- Job: one of two lengthwise members of a 409 kg barrow's welded frame. It carries the deck, the batteries and the front of the skip.
- Datum: the front end, which butts against the hitch plate. The deck's end skirt is 1,006 behind it.
- Side plates weld on at 200 from the machine's middle: the castor hanger at 149 and the drive plate at 824, 190 wide. A hinge plate welds on at 170 from the middle, at 899.
- Cross members meet the inner side at 269, 679 and 834.
- From below: battery tray on M8 bolts at 379 and 569, cable clip on an M6 screw at 474.
- Loads: 440 N from a skip foot at 364 and 220 N from the tray, plus jolts.
- Wet, with ammonia. 50 a year.

The plates on both sides fix the width at 30. I take S235 box tube, 30 x 50 with a 2 mm wall, because it welds easily and needs only a saw and a drill. It is 999 long, which leaves 7 to the end skirt.

The rail spans about 580 from the middle of the castor hanger to the edge of the drive plate. The two loads give some 80 N m under the skip's foot. With the tray's hole in the lower wall the section modulus is about 3,000 mm³, so the stress is about 27 MPa. Jolts of several times that stay well below the 235 MPa yield.

A bolt can't be held from inside a closed tube, so the lower wall is drilled for rivet nuts: 11 mm at 379 and 569 for M8, and 9 mm at 474 for M6. The upper wall stays whole under the deck. The coat follows after welding.

CAD program (build123d, mm):

```python
"""Rail. Origin: the middle of the tube. z runs to the rear, with the front end at z = -499.5, and +y points down."""

from build123d import *

DECK_T = 3
PLATE = 8
RIVET_HOLE = {6: 9, 8: 11}
DECK_L = 1020
HATCH_Y = 485
RAIL, TUBE_WALL = (30, 50), 2
RAIL_Y0, RAIL_Y1 = DECK_T + PLATE, DECK_L - 10
TRAY_BOLT_PITCH = 190


def grid(pitch, at=(0, 0)):
    """The corners of a rectangular screw pattern; two places if one pitch is 0."""
    return sorted({(at[0] + i * pitch[0] / 2, at[1] + j * pitch[1] / 2) for i in (-1, 1) for j in (-1, 1)})


def holes(plane, places, diameter, depth):
    """Cuts round holes from the plane along its normal."""
    with BuildSketch(plane) as sketch:
        with Locations(*places):
            Circle(diameter / 2)
    extrude(sketch.sketch, amount=depth, dir=plane.z_dir, mode=Mode.SUBTRACT)


def block(size, z0, z1, places=((0, 0),), radius=0, mode=Mode.ADD):
    with BuildSketch(Plane.XY.offset(z0)) as sketch:
        with Locations(*places):
            RectangleRounded(*size, radius) if radius else Rectangle(*size)
    extrude(sketch.sketch, amount=z1 - z0, mode=mode)


def box_tube(size, length, thickness=TUBE_WALL):
    """Adds a length of box tube, centred on the origin along z."""
    block(size, -length / 2, length / 2, radius=2 * thickness)
    block((size[0] - 2 * thickness, size[1] - 2 * thickness), -length / 2, length / 2, radius=thickness, mode=Mode.SUBTRACT)


RAIL_L = RAIL_Y1 - RAIL_Y0
RAIL_CLIP_HOLE = (0, HATCH_Y - (RAIL_Y0 + RAIL_Y1) / 2)
RAIL_HOLES = grid((0, TRAY_BOLT_PITCH), RAIL_CLIP_HOLE)


def drilled_tube(size, length, places=(), diameter=0, depth=TUBE_WALL, thickness=TUBE_WALL):
    with BuildPart() as tube:
        box_tube(size, length, thickness)
        if places:
            holes(Plane.XZ.offset(-size[1] / 2), places, diameter, depth)
    return tube.part


with BuildPart() as rail:
    add(drilled_tube(RAIL, RAIL_L, RAIL_HOLES, RIVET_HOLE[8]))
    holes(Plane.XZ.offset(-RAIL[1] / 2), [RAIL_CLIP_HOLE], RIVET_HOLE[6], TUBE_WALL)

result = rail.part
```
